- Holds a plastic skin against a rib while the skin slides as it warms and cools.
- Skin: 5 mm thick, with a 12 mm hole; it lies 0.3 mm off the rib.
- Rib: plastic or aluminium, with an M4 thread square to the skin. The screw's button head is 7.6 mm across.
- Movement: up to 2.2 mm in any direction from the middle of the hole. The hole must stay covered.
- The screw must stay tight without clamping the skin.
- Sea water for months, 2 to 60 °C; water flows past outside, so it should stand up little.
- 120 a year.

The screw has to clamp something solid while the skin stays loose, so the bush is a distance piece with a head. A plastic one would creep under the screw and let it slacken; I turn it from 316 stainless bar, which also stands the sea.

The shank is 5.8 mm long. Skin and gap take 5.3 mm, so 0.5 mm stays free under the flange. Its 7 mm diameter in the 12 mm hole allows 2.5 mm each way, more than the 2.2 mm asked, and leaves 1.25 mm of wall round the 4.5 mm screw hole.

The flange is 17 mm across: 6 mm of hole radius plus 2.5 mm of shift is 8.5 mm, so the hole stays covered at full travel. It is only 1 mm thick, to stand little in the flow, and its edges are broken by 0.3 mm.

The model, in CadQuery:

```python
"""Fairing bush."""

import cadquery as cq

CLEARANCE = {3: 3.4, 4: 4.5, 5: 5.5, 6: 6.6, 8: 9, 10: 11}

SLIP_BUSH_D = 7
SLIP_BUSH_L = 5.8
SLIP_FLANGE_D = 17
SLIP_FLANGE_T = 1

# Outer corners get a lead-in.
edge = 0.3

flange = (
    cq.Workplane("XY", origin=(0, 0, SLIP_BUSH_L))
    .circle(SLIP_FLANGE_D / 2)
    .extrude(SLIP_FLANGE_T)
    .edges("%CIRCLE")
    .chamfer(edge)
)

result = (
    cq.Workplane("XY")
    .circle(SLIP_BUSH_D / 2)
    .extrude(SLIP_BUSH_L)
    .faces("<Z")
    .edges()
    .chamfer(edge)
    .union(flange)
    .faces(">Z")
    .workplane(origin=(0, 0, 0))
    .hole(CLEARANCE[4])
)
```
